- A compound gear in a small servo turns on a fixed, hardened pin of 1.99 mm diameter. This part is its bearing.
- Datum: lower face of the gear. The gear is 4.65 mm long with a 3.0 mm ground bore; at the top the bore opens to 3.8 mm for the last 0.3 mm.
- Another gear turns beneath on the same pin, at another speed. The two gears' teeth must stay 0.2 mm apart, and only this part may touch below.
- At the top nothing may stand above the gear's end face.
- Radial load 161 N at stall; up to 570 rpm. Any looseness shows as play at the servo's output.
- Greased, −20 to 60 °C, 5,000 a year.

A slow, heavily loaded bearing on a hardened pin suits phosphor bronze. The bush runs the gear's whole length, 4.85 mm, so the stall pressure is 161 / (2 x 4.85) = 17 MPa, and the gear has the longest possible base against tilting.

The outside is 3.02 mm, a 0.02 mm press in the gear. A flange of 3.6 x 0.3 mm sinks into the recess, flush with the end face, and sets how far the bush goes in. The other end then stands 0.2 mm out of the gear and forms the thrust face on the gear below. That end is chamfered to start the press.

It is turned from bar with a 2.0 mm reamed bore. Pressing closes solid bronze by about as much as the running clearance, so the bore is reamed again once the bush is in the gear.

The part in CadQuery (millimetres):

```python
"""Gear bush, drawn upside down: z = 0 is the flange's end face, flush with the gear's top, and +Z points down the pin to the gear below."""

import cadquery as cq

LEAD_IN = 0.3
PIN_D = 2.0
PRESS = 0.02
BUSH_D = 3.0
GEAR_BUSH_FLANGE_D = 3.6
GEAR_BUSH_FLANGE_T = 0.3
GEAR_BUSH_PROUD = 0.2  # out of the gear's lower face, as its thrust face on the gear below
THIRD_PINION_W = 3.05
THIRD_HUB_L = 1.6
GEAR_BUSH_L = GEAR_BUSH_PROUD + THIRD_PINION_W + THIRD_HUB_L

length = GEAR_BUSH_L
flange_d = GEAR_BUSH_FLANGE_D
flange_t = GEAR_BUSH_FLANGE_T

flange = cq.Workplane("XY").circle(flange_d / 2).extrude(flange_t)

bush = (
    cq.Workplane("XY")
    .circle((BUSH_D + PRESS) / 2)
    .extrude(length)
    .faces(">Z")
    .edges()
    .chamfer(LEAD_IN / 2)
    .union(flange)
    .faces(">Z")
    .workplane()
    .hole(PIN_D)
)

result = bush
```
